A box of valves and electronics, about 10 kg, rides above a robot's carriage. An upright hollow post carries it, but the box has to sit to one side of the post. Design the piece between the two.

- The post is 70 mm square outside. Its axis ends 875 mm above the datum, the platen, and its top can be cut to suit you.
- The box stands on a level plate, whose underside is at 1,015. The plate's opening is centred 68 mm to the side of the post's axis. The box's own middle lies 101 mm to that side and 104 mm forward of the axis.
- Cables and air tubes climb through the inside and need a clear way of 55 x 55 mm.
- The carriage speeds up at as much as 15 m/s2.

All joints are welded. 150 a year.

Going up 140 mm and 68 mm sideways means a lean of 26 degrees. A length of the same 70 mm square tube does it, and the cables get one continuous way from post to box.

With a 4 mm wall the inside is 62 square, more than the 55 they need. Strength is no issue. The box pushes sideways with 10 x 15 = 150 N, and at some 215 mm above the kink that is 32 N m. Its weight, about 100 mm off the post's axis both sideways and forward, adds 10 N m each way. The section's modulus is 20,600 mm3, so the stress is about 2.5 MPa. The wall is there for an easy weld.

Two saw cuts make the piece, 156 mm long on its axis. The lower end is cut at 13 degrees, half the lean. With the post cut to match, both faces of the mitre have the same shape and meet all round. The upper end is cut at 26 degrees, so it lies level under the plate.

The part in FreeCAD (millimetres):

```python
"""Post neck.

The origin is on its axis at the lower mitre, 875 above the platen. z runs up the tube, which leans 26 degrees toward -x once it is fitted."""

import math
import FreeCAD as App
import Part
from FreeCAD import Vector

POST_W = 70
POST_WALL = 4
POST_KINK = 875
POST_LEAN = 26
POST_CAP_T = 8
HOOD_Z = 1023

NECK_L = (HOOD_Z - POST_CAP_T - POST_KINK) / math.cos(math.radians(POST_LEAN))


def rounded_bar(width, radius, length):
    """Square bar along z from -POST_W, with its long edges rounded."""
    bar = Part.makeBox(width, width, length, Vector(-width / 2, -width / 2, -POST_W))
    return bar.makeFillet(radius, [e for e in bar.Edges if e.BoundBox.ZLength > length / 2])


def post_tube(length, start, end):
    """Square tube along z, with its ends mitred about y."""
    blank = length + 2 * POST_W
    tube = rounded_bar(POST_W, 2 * POST_WALL, blank).cut(
        rounded_bar(POST_W - 2 * POST_WALL, POST_WALL, blank))
    start_rise = POST_W * math.tan(math.radians(start))
    end_rise = POST_W * math.tan(math.radians(end))
    side = Part.makePolygon([
        Vector(-POST_W, -POST_W, -start_rise),
        Vector(POST_W, -POST_W, start_rise),
        Vector(POST_W, -POST_W, length + end_rise),
        Vector(-POST_W, -POST_W, length - end_rise),
        Vector(-POST_W, -POST_W, -start_rise),
    ])
    return tube.common(Part.Face(side).extrude(Vector(0, 2 * POST_W, 0)))


neck = post_tube(NECK_L, -POST_LEAN / 2, -POST_LEAN)

result = neck
Part.show(result)
```
